We need a mount for the small camera through which a quadcopter's pilot sees. It stands between two decks, each 3 mm thick and 25 mm apart, which can be slotted 12 mm to each side of the centre line.

Measure from the lower deck's top face and the mount's rear face. The camera's circuit board is 26 x 21 mm. The middle of its front face lies 13 mm up and 4.5 mm behind the mount, and it looks forward and 12° upward. Two 2.2 mm tapping screws, 21 mm apart on a level line, come from behind. A 14 mm square block stands 2.4 mm proud of the board, and the lens in front of it is up to 14 mm across.

The camera weighs 11 g and sees knocks of 20 g, so about 2 N. Parked cars reach 60 °C. Fifty a year.

Two newtons is little, so a 2.4 mm plate of ABS is enough, 34 mm wide and 25 mm tall to fill the gap between the decks. Four tabs, 6 mm wide and 2.5 mm long, stand in the decks without coming through their 3 mm. Once the decks are screwed together the plate is captive and needs no fastener.

Two round bosses, 5.2 mm across, reach back to the camera's board. Their ends are cut at 12°, so the tilt is built in and can't slip. They also keep the square block clear of the plate. Pilot holes of 1.8 mm run square to the tilted board for the tapping screws. The lens looks through a 15.6 mm opening, centred 14.2 mm up because the tilted axis has risen by then. Printed with its front face down, the plate needs no support under the bosses.

The model, in CadQuery:

```python
"""Pilot camera plate. Stands between the decks on four tabs; its bosses tilt the pilot's camera."""

import math
import cadquery as cq

TAPPING_PILOT = 1.8
LEAD_IN = 0.4
BASE_Z = 21.6
BASE_H = 9.4
BASE_TOP = BASE_Z + BASE_H
DAMPER_GAP = 9
DECK_T = 3
POST_H = 25
DECK_Z = BASE_TOP + DAMPER_GAP
DECK_TOP = DECK_Z + DECK_T
DECK_TAB = 6
DECK_TAB_H = 2.5
TILT = 12
LOOKING = (math.cos(math.radians(TILT)), 0, math.sin(math.radians(TILT)))
PILOT_X, PILOT_Z, PILOT_SCREW_Y = 59.5, 56, 10.5
PILOT_PLATE_X, PILOT_PLATE_T, PILOT_PLATE_HALF = 64, 2.4, 17
PILOT_TAB_Y = 12


def upright_plate(half, tab_y, thickness):
    """A plate that stands between the decks on four tabs."""
    return (
        cq.Workplane("YZ")
        .moveTo(0, POST_H / 2)
        .rect(2 * half, POST_H)
        .extrude(thickness)
        .pushPoints([(tab_y, POST_H / 2), (-tab_y, POST_H / 2)])
        .rect(DECK_TAB, POST_H + 2 * DECK_TAB_H)
        .extrude(thickness)
        .edges("|X and (>Z or <Z)")
        .chamfer(LEAD_IN)
    )


seat = cq.Plane((PILOT_X - PILOT_PLATE_X, 0, PILOT_Z - DECK_TOP), (0, 1, 0), LOOKING)
screws = cq.Workplane(seat).pushPoints([(PILOT_SCREW_Y, 0), (-PILOT_SCREW_Y, 0)])
bosses = screws.circle(2.6).extrude(6)
pilots = (
    cq.Workplane(seat)
    .pushPoints([(PILOT_SCREW_Y, 0), (-PILOT_SCREW_Y, 0)])
    .circle(TAPPING_PILOT / 2)
    .extrude(9)
)
window = (
    cq.Workplane("YZ")
    .moveTo(0, PILOT_Z - DECK_TOP + 1.2)
    .circle(7.8)
    .extrude(PILOT_PLATE_T)
)

result = (
    upright_plate(PILOT_PLATE_HALF, PILOT_TAB_Y, PILOT_PLATE_T)
    .cut(window)
    .union(bosses)
    .cut(pilots)
)
```
